We need the lowest casing of an upright, two-stage coolant pump, the piece through which the liquid enters. Take its joint with the stage casing above as zero. That casing has a 116 mm bore, and six holes on a 128 mm circle for M6 × 100 tie screws, whose threads begin 78 mm up in the pump body. The first impeller's vane edges slope from 55 mm radius, 6.9 mm up, to 28.5 mm radius, 3.1 mm down. They need a wall 0.4 mm below them. The shaft end, its nuts and their 30 mm washer hang 30 mm down. Customers screw G2 strainers in from below.

It must pass a 140 mm opening and reach no more than 73 mm down. The joint has to hold 7.5 bar in test. The liquid is emulsion or thin oil up to 60 °C, with fine chips. Make 3,000 a year.

This one piece is the strainer's socket, the front wall of the impeller and the clamp for the tie screws. I sand-cast it in grey iron, since patterns are cheap at 3,000 a year, then turn and drill it.

The upper face is dished 10 mm deep, parallel to the vane edges and 0.4 mm below them. Round it stands a spigot of 115.96 mm, which centres the cover in the 116 mm bore. Its groove leaves 1.55 mm for the 2 mm cord of an O-ring.

The G2 thread is 24 mm long and runs into a 57 mm eye. That is close to the thread's core diameter, so the liquid meets hardly any step.

In the test the cover is pushed down with 0.75 × π × 58² = 7,900 N, or 1,320 N a screw. The screw heads sit on flat seats 12 mm below the joint, which leaves 100 − 12 − 78 = 10 mm of thread in the pump body. The rim is 139 mm across, to pass the opening.

The part in build123d (millimetres):

```python
"""Inlet cover. z = 0 is its lower end, where the strainer enters; the joint with the stage casing is at z = 49."""

import math
from build123d import *

UP = (Align.CENTER, Align.CENTER, Align.MIN)
PLAY = 0.04  # off the diameter of a spigot or sliding seat
G2 = (59.61, 2.309, 24)
RIM_R = 69.5
SEAT_R = 58
SPIGOT_H = 6.5
GROOVE_R, GROOVE_Z, GROOVE_W = 56.45, 1.7, 2.7  # for an O-ring 112 x 2
TIE_R, TIES, TIE_START = 64, 6, 30
EYE_R, TIP_R, DISH = 28.5, 55, 10  # the dished face that the vanes run over
COVER_H, NOZZLE_R, COVER_RIM_Z, COVER_LUG_Z = 49, 42.5, 42, 37
COVER_LUG = (5.6, 5.9, 7)  # the seat of a tie screw: lower and upper radius, height


def polar(r, angle):
    return r * math.cos(math.radians(angle)), r * math.sin(math.radians(angle))


def ring_of(r, count, start=0):
    return [polar(r, start + 360 * i / count) for i in range(count)]


def outline(points):
    """A face through corners (u, v), or (u, v, radius) where the corner is rounded."""
    with BuildSketch() as face:
        Polygon(*[p[:2] for p in points], align=None)
        for u, v, *radius in points:
            if radius:
                fillet(face.vertices().sort_by_distance((u, v, 0))[0], radius[0])
    return face.sketch


def revolved(points):
    """A ring or disc about z, from its section (r, z)."""
    with BuildPart() as ring:
        with BuildSketch(Plane.XZ):
            add(outline(points))
        revolve(axis=Axis.Z)
    return ring.part


def tube(bore, outside, length, edge=0.0):
    with BuildPart() as ring:
        Cylinder(outside / 2, length, align=UP)
        Hole(bore / 2)
        if edge:
            chamfer(ring.edges().filter_by(GeomType.CIRCLE), edge)
    return ring.part


def spigot(z):
    """The lower half of a casing joint at height z, from the rim inward, and the dished face under the impeller."""
    r, top = SEAT_R - PLAY / 2, z + SPIGOT_H
    return [(RIM_R, z), (r, z), (r, top - 1), (r - 0.4, top), (TIP_R, top), (EYE_R, top - DISH)]


def ring_groove(z):
    return Pos(0, 0, z + GROOVE_Z) * tube(2 * GROOVE_R, 2 * SEAT_R, GROOVE_W)


TIE_HOLES = ring_of(TIE_R, TIES, TIE_START)
COVER_SKIN = [(NOZZLE_R, 29, 5), (55, 39, 5), (RIM_R, COVER_RIM_Z)]

d, _, length = G2
with BuildPart() as cover:
    with Locations(*[(x, y, COVER_LUG_Z) for x, y in TIE_HOLES]):
        Cone(*COVER_LUG, align=UP)
    Cylinder(RIM_R, COVER_H, align=UP, mode=Mode.INTERSECT)
    add(revolved([(d / 2 + 1, 0), (NOZZLE_R - 1, 0), (NOZZLE_R, 1), *COVER_SKIN, *spigot(COVER_H), (EYE_R, length), (d / 2, length), (d / 2, 1)]))
    add(ring_groove(COVER_H), mode=Mode.SUBTRACT)
    with Locations(*TIE_HOLES):
        Hole(3.3)

result = cover.part
```
